- Gives one wheel tooth its grip on a smooth indoor floor.
- Seat: a flat tooth tip, 2.5 mm wide and 10 mm long, 25.75 mm from the wheel's axis.
- The tooth also enters the gaps of a rack. These are 5 mm wide. When the tooth points straight into one, the wheel rests on the crests to both sides, and the gap's floor passes 27.04 mm from the same axis where the rack is level and 26.66 mm where it bends down to the ramp. So there is 1.29 mm above the seat on the level, and 0.91 mm at the bend.
- Load: one wheel bears up to 5.3 N, at times on a single tooth. The robot weighs 3.5 N and must push with 1.5 N.
- It rolls from tooth to tooth, in either direction.
- Each wheel has 14 teeth and each pair of robots 8 wheels: 1,120 a year.

To push 1.5 N with 3.5 N of weight takes a friction coefficient of 0.43, which calls for rubber on the tips. Natural rubber is sold as half-round cord, so each cap is only a 10 mm cut, with no mould for the 1,120 pieces.

The 2.5 mm cord covers the tip from edge to edge with its flat side, which gives the glue its full area. It stands 1.25 mm high and so clears the floor of the rack's gap by only 0.04 mm on the level. At the bend it is 0.34 mm too high to clear: there the cap bears on the gap's floor, as it does on the room's, and lifts the wheel that much off the crests. The tooth still reaches to the bottom of the gap, so the wheel stays in mesh. The round side lets the wheel roll over each tooth either way without a corner to catch, and leads the tooth into the rack.

The part in CadQuery (millimetres):

```python
"""Tooth cap. Flat side on x = 0."""

import cadquery as cq

WHEEL_W = 10
CAP_D = 2.5  # half-round rubber cord

result = (
    cq.Workplane("XY")
    .moveTo(0, -CAP_D / 2)
    .threePointArc((CAP_D / 2, 0), (0, CAP_D / 2))
    .close()
    .extrude(WHEEL_W)
)
```
